This is the body at a robot's elbow. It swings on the lower arm, carries the turning forearm and houses the wrist motors. Datum: forearm axis above the elbow; x forward, z up, mm.
- Elbow axis: x 0, z −160. Arm hub 104 wide. Bearing cups of 55 on both sides, backs 73 from the middle.
- Drive rod: pin at x −170.5, z −120.6. Its eye is 30 wide, centred 40 right of the middle, and pulls or pushes with 23.5 kN.
- Forearm: front bearing 85 outside at x 245 to 258, seal 90 outside ahead of it, turning tube from x 273. It must not jam when the housing is 45 K warmer than at assembly; the shaft is steel.
- Motor plate: 167.85 across, x −142 to −128. It carries the rear bearing and three motors, 56 x 200, ahead of it at radius 55.
- Harness enters from below.
- Covers: one on top, held by five M5 screws; a rear cap 190 across, by six M4 on a circle of 179; and over each elbow bearing a cap 100 across, by four M5 on a circle of 78, which preloads it.
- The earth wire ends at an M4 screw under the top cover. Three M8 threads in the left side are for the user's equipment.
- 1,000 a year; keep it light.

Its weight hangs on the end of the lower arm, so it is sand-cast in A356 aluminium on one core, aged to T6, with general walls of 7 mm.

- The top is open, so wiring and the upper motor can be reached. The rear is a round drum, 190 outside and 168 inside, for the motor plate.
- Two cheeks straddle the arm with 5 mm of air on each side. The elbow bores go in from both sides, on one line.
- The rod pin is held in two lugs, one on either side of the rod's eye. Each takes about half of 23.5 kN, which is 27 to 29 MPa on the bores. An overhung pin would bend, and load one edge.
- Over 386 mm, 45 K makes aluminium outgrow steel by 0.2 mm. The front bearing therefore slides in a seat of 85.01, with 0.5 mm free behind it.
- Two cast loops hold the harness, and a threaded hole in the floor takes a saddle for it.

The part in FreeCAD (millimetres):

```python
"""Elbow housing."""

import math
import FreeCAD as App
import Part
from FreeCAD import Vector


def polar(radius, angle, centre=(0, 0)):
    return centre[0] + radius * math.cos(math.radians(angle)), centre[1] + radius * math.sin(math.radians(angle))


def bolt_circle(diameter, count, start=0):
    return [polar(diameter / 2, start + 360 * k / count) for k in range(count)]


def corners(x, y, centre=(0, 0)):
    return [(centre[0] + i * x, centre[1] + j * y) for i, j in ((1, 1), (-1, 1), (-1, -1), (1, -1))]


def heading(a, b):
    return math.degrees(math.atan2(b[1] - a[1], b[0] - a[0]))


FOREARM_OFFSET = 160
CRANK_RADIUS, CRANK_RISE = 175, 13
ORIGIN = (0, 0)
DRAFT = 1
EDGE = 0.5  # lead-in on turned edges
SEAT = 0.01  # unit of the bearing fits: a sliding seat is this much over its ring, a pressed one up to three times this under
PITCH = {3: 0.5, 4: 0.7, 5: 0.8, 6: 1, 8: 1.25, 10: 1.5, 12: 1.5, 16: 1.5}
BEARINGS = {"6002": (15, 32, 9), "6005": (25, 47, 12), "6202": (15, 35, 11), "6203": (17, 40, 12), "6205": (25, 52, 15), "6802": (15, 24, 5),
            "6804": (20, 32, 7), "61806": (30, 42, 7), "61808": (40, 52, 7), "61904": (20, 37, 9), "61912": (60, 85, 13), "61824": (120, 150, 16),
            "3002": (15, 32, 13), "3202": (15, 35, 15.9), "NNF5005": (25, 47, 30)}  # bore, outside, width
TAPER_BEARINGS = {"32920": (100, 140, 25), "32006": (30, 55, 17)}
SEALS = {"120": (120, 140, 7), "100": (100, 120, 8), "70": (70, 90, 10), "32": (32, 42, 4), "20": (20, 35, 7)}
BRIDGE_HEIGHT, BRIDGE_BAR = 32, 8
ROD_Y = 42
ROD_EYE_R = 31
ROD_LUG = (7, 24)
ELBOW_HALF, ELBOW_WALL, CHEEK_GAP, CHEEK_R = 76, 7, 57, 62
ELBOW_REAR = -198
ELBOW_TOP = 105
ELBOW_FLOOR = -100
ELBOW_AT = (0, -FOREARM_OFFSET)
ROD_PIN_AT = polar(CRANK_RADIUS, 180 - CRANK_RISE, ELBOW_AT)
NOSE_LOW, NOSE_HIGH = (218, 0, 48), (198, 0, 44)
DRUM_D = 190
DRUM_FRONT = -78
DRUM_BORE = 168
REAR_CAP_SCREWS = bolt_circle(179, 6)
TOP_SCREWS = [(-95, 63), (-95, -63), (100, 63), (100, -63), (228, 0)]
ELBOW_MOUNTS = [(73, -64), (-73, -64), (-73, -130)]  # M8 in the left side, for the user's equipment
ELBOW_CAP_SCREWS = bolt_circle(78, 4, 45)
ELBOW_CABLE_WAY, ELBOW_SADDLE, ELBOW_BRIDGE = (70, 40, 15, (-20, 0)), (30, 0), (116, 40)
ELBOW_EARTH = (208, 0, 64)  # on a lug over the snout, under the cover
TUBE_D, SNOUT_END = 110, 272
MOTOR_PLATE = (-142, -128)
MOTOR_PLATE_SCREWS = corners(76.5, 14)
NOSE_BEARING = 245
NOSE_FLOAT = 0.5  # behind the nose bearing, which slides in its seat as the aluminium housing grows against the steel shaft
UPRIGHT = App.Placement()
RIGHT = App.Placement(Vector(0, 0, 0), App.Rotation(Vector(1, 0, 0), 90))  # z toward the right side
AHEAD = App.Placement(Vector(0, 0, 0), App.Rotation(Vector(1, 1, 1), 120))  # z toward the front


def seat_d(code):
    """The bore into which a bearing's outer ring is pressed."""
    outside = (BEARINGS | TAPER_BEARINGS)[code][1]
    return outside - SEAT * (3 if code in TAPER_BEARINGS else 2 if outside > 60 else 1)


def slip_d(code):
    """The bore in which a bearing's outer ring slides."""
    return BEARINGS[code][1] + SEAT


def belt(circles, grow=0):
    """The outline of a belt round circles (x, y, radius), which are listed anticlockwise; a circle without radius is a sharp corner."""
    pairs = list(zip(circles, circles[1:] + circles[:1]))
    ways = [heading(a, b) - math.degrees(math.acos((a[2] - b[2]) / math.dist(a[:2], b[:2]))) for a, b in pairs]
    turns = []
    for k, a in enumerate(circles):
        wrap = (ways[k] - ways[k - 1]) % 360
        if a[2]:
            turns.append([Vector(*polar(a[2] + grow, ways[k - 1] + wrap * f, a)) for f in (0, 0.5, 1)])
        else:
            mitre = grow / math.cos(math.radians(wrap / 2))
            turns.append([Vector(*polar(mitre, ways[k - 1] + wrap / 2, a))])
    edges = []
    for turn, following in zip(turns, turns[1:] + turns[:1]):
        if len(turn) == 3:
            edges.append(Part.Arc(*turn).toShape())
        edges.append(Part.LineSegment(turn[-1], following[0]).toShape())
    return Part.Face(Part.Wire(edges))


def disc(diameter):
    return Part.Face(Part.Wire(Part.Circle(Vector(0, 0, 0), Vector(0, 0, 1), diameter / 2).toShape()))


def outline(points):
    return Part.Face(Part.makePolygon([Vector(*p) for p in points + points[:1]]))


def oblong(length, width, radius, at=ORIGIN):
    return belt([(x, y, radius) for x, y in corners(length / 2 - radius, width / 2 - radius, at)])


def slot(a, b, width):
    return belt([(*a, width / 2), (*b, width / 2)])


def pad(face, start, end, on=UPRIGHT):
    """Extrudes an outline from one height to another."""
    solid = face.translated(Vector(0, 0, start)).extrude(Vector(0, 0, end - start))
    return solid.transformed(on.toMatrix())


def drafted_pad(circles, end, on):
    """A belt raised from height 0, which narrows on its way."""
    inset = abs(end) * math.tan(math.radians(DRAFT))
    top = belt(circles, -inset).translated(Vector(0, 0, end))
    solid = Part.makeLoft([belt(circles).OuterWire, top.OuterWire], True, True)
    return solid.transformed(on.toMatrix())


def holes(places, diameter, start, end, on=UPRIGHT):
    return [Part.makeCylinder(diameter / 2, abs(end - start), Vector(*at, min(start, end))).transformed(on.toMatrix())
            for at in places]


def tapped(places, size, face, end, on=UPRIGHT):
    """Blind threads, drilled two and a half pitches further."""
    threads = holes(places, size, face, end, on)
    return threads + holes(places, round(size - PITCH[size], 1), end, end + math.copysign(2.5 * PITCH[size], end - face), on)


def seat(at, diameter, face, floor, on=UPRIGHT):
    """A bored seat with a lead-in."""
    way = math.copysign(1, floor - face)
    lead_in = Part.makeCone(diameter / 2 + EDGE, diameter / 2, EDGE, Vector(*at, face), Vector(0, 0, way))
    return holes([at], diameter, face, floor, on) + [lead_in.transformed(on.toMatrix())]


def elbow_plan(nose, grow=0):
    side, r = ELBOW_HALF - 60, 10 - grow
    return belt([nose, (120, side, 60), (ELBOW_REAR + r, ELBOW_HALF - r, r), (ELBOW_REAR + r, r - ELBOW_HALF, r), (120, -side, 60)], grow)


def elbow_body():
    cheek = [(-CHEEK_R - 10, 2, 0), (*ELBOW_AT, CHEEK_R), (159, 2, 0)]
    tail = [(ELBOW_REAR, 2, 0), (*ROD_PIN_AT, ROD_PIN_AT[0] - ELBOW_REAR), (0, -148, 0), (0, 2, 0)]
    top = elbow_plan(NOSE_HIGH).translated(Vector(0, 0, ELBOW_TOP))
    body = Part.makeLoft([elbow_plan(NOSE_LOW).OuterWire, top.OuterWire], True, True)
    for way in (1, -1):
        body = body.fuse(drafted_pad(cheek, way * ELBOW_HALF, RIGHT))
        body = body.fuse(drafted_pad(tail, way * ELBOW_HALF, RIGHT))
    body = body.fuse(pad(disc(DRUM_D), ELBOW_REAR, DRUM_FRONT, AHEAD))
    body = body.fuse(Part.makeCone(DRUM_D / 2, DRUM_D / 2 - 30, 4, Vector(DRUM_FRONT, 0, 0), Vector(1, 0, 0)))
    body = body.fuse(pad(disc(TUBE_D), 60, SNOUT_END, AHEAD))
    return body.removeSplitter()


def tie_bridge(frame):
    """A cast loop on a wall, to which the harnesses are tied; the frame lies in its bar, with y away from the wall."""
    bar, height = BRIDGE_BAR, BRIDGE_HEIGHT + 2
    loop = oblong(44, height, 4, (0, (bar - height) / 2)).cut(oblong(44 - 2 * bar, height, 3, (0, -(bar + height) / 2)))
    return pad(loop.Faces[0], -bar / 2, bar / 2, frame)


def elbow_bridge(side):
    bar = ELBOW_HALF - ELBOW_WALL - BRIDGE_HEIGHT + BRIDGE_BAR / 2
    turn = App.Rotation(Vector(0, 0, -side), Vector(0, side, 0), Vector(1, 0, 0), "ZXY")
    return App.Placement(Vector(ELBOW_BRIDGE[0], -side * bar, ELBOW_BRIDGE[1]), turn)


def elbow_rooms():
    """The room for the motors, and the gap between the cheeks."""
    inside = pad(elbow_plan(NOSE_HIGH, -ELBOW_WALL), ELBOW_FLOOR, ELBOW_TOP + 5)
    side = [(MOTOR_PLATE[1], -91), (75, -91), (128, 8), (240, 8), (240, 110), (ELBOW_REAR, 110), (ELBOW_REAR, 72), (MOTOR_PLATE[1], 72)]
    inside = inside.common(pad(outline(side), -ELBOW_HALF, ELBOW_HALF, RIGHT))
    inside = inside.cut(holes([ORIGIN], DRUM_BORE + 16, ELBOW_REAR, MOTOR_PLATE[1], AHEAD))
    inside = inside.cut(holes(TOP_SCREWS, 16, ELBOW_TOP - 18, ELBOW_TOP + 5))
    for room in (
        pad(disc(TUBE_D - 18), 60, 232, AHEAD),
        pad(disc(76), 232, SNOUT_END + 5, AHEAD),
        pad(disc(DRUM_BORE - 6), ELBOW_REAR - 5, MOTOR_PLATE[1] - 2, AHEAD),
        pad(disc(130), MOTOR_PLATE[0], 0, AHEAD),
        pad(oblong(*ELBOW_CABLE_WAY), ELBOW_FLOOR, ELBOW_FLOOR + 10),
    ):
        inside = inside.fuse(room)
    for side in (1, -1):
        inside = inside.cut(tie_bridge(elbow_bridge(side)))
    inside = inside.cut(pad(slot(ELBOW_EARTH[:2], (250, 0), 18), ELBOW_EARTH[2] - 14, ELBOW_EARTH[2]))

    side = [(-215, -240), (170, -240), (170, -24), (121, -24), (80, ELBOW_FLOOR), (-215, ELBOW_FLOOR)]
    gap = pad(outline(side), -CHEEK_GAP, CHEEK_GAP, RIGHT)
    gap = gap.cut(holes([ORIGIN], TUBE_D, 60, SNOUT_END, AHEAD))
    gap = gap.fuse(pad(slot(ROD_PIN_AT, (-200, ROD_PIN_AT[1]), 2 * ROD_EYE_R + 6), ROD_LUG[1], CHEEK_GAP, RIGHT))
    gap = gap.cut(pad(slot(ROD_PIN_AT, (ROD_PIN_AT[0], -80), 46), *ROD_LUG, RIGHT))  # inner lug of the rod pin
    return inside.removeSplitter(), gap.removeSplitter()


housing = elbow_body()
for room in elbow_rooms():
    housing = housing.cut(room)

machining = [
    seat(ORIGIN, DRUM_BORE, ELBOW_REAR, MOTOR_PLATE[1], AHEAD),
    tapped(MOTOR_PLATE_SCREWS, 5, MOTOR_PLATE[1], MOTOR_PLATE[1] + 13, AHEAD),
    tapped(REAR_CAP_SCREWS, 4, ELBOW_REAR, ELBOW_REAR + 11, AHEAD),
    seat(ORIGIN, SEALS["70"][1], SNOUT_END, SNOUT_END - 11, AHEAD),
    seat(ORIGIN, slip_d("61912"), SNOUT_END - 11, NOSE_BEARING - NOSE_FLOAT, AHEAD),
    tapped(TOP_SCREWS, 5, ELBOW_TOP, ELBOW_TOP - 12),
]
elbow_axis = RIGHT * App.Placement(Vector(*ELBOW_AT), App.Rotation())
for way in (1, -1):
    machining.append(seat(ELBOW_AT, seat_d("32006"), way * ELBOW_HALF, 0, RIGHT))
    machining.append(tapped(ELBOW_CAP_SCREWS, 5, way * ELBOW_HALF, way * (ELBOW_HALF - 13), elbow_axis))
machining += [
    seat(ROD_PIN_AT, 32, ELBOW_HALF, ROD_Y, RIGHT),
    holes([ROD_PIN_AT], 25, 0, ROD_Y, RIGHT),
    holes(ELBOW_MOUNTS, 8, -ELBOW_HALF, -CHEEK_GAP, RIGHT),
    holes([ELBOW_SADDLE], 4, ELBOW_FLOOR, ELBOW_FLOOR + 9),
    tapped([ELBOW_EARTH[:2]], 4, ELBOW_EARTH[2], ELBOW_EARTH[2] - 8),
]
for tools in machining:
    housing = housing.cut(tools)

result = housing.removeSplitter()
Part.show(result)
```
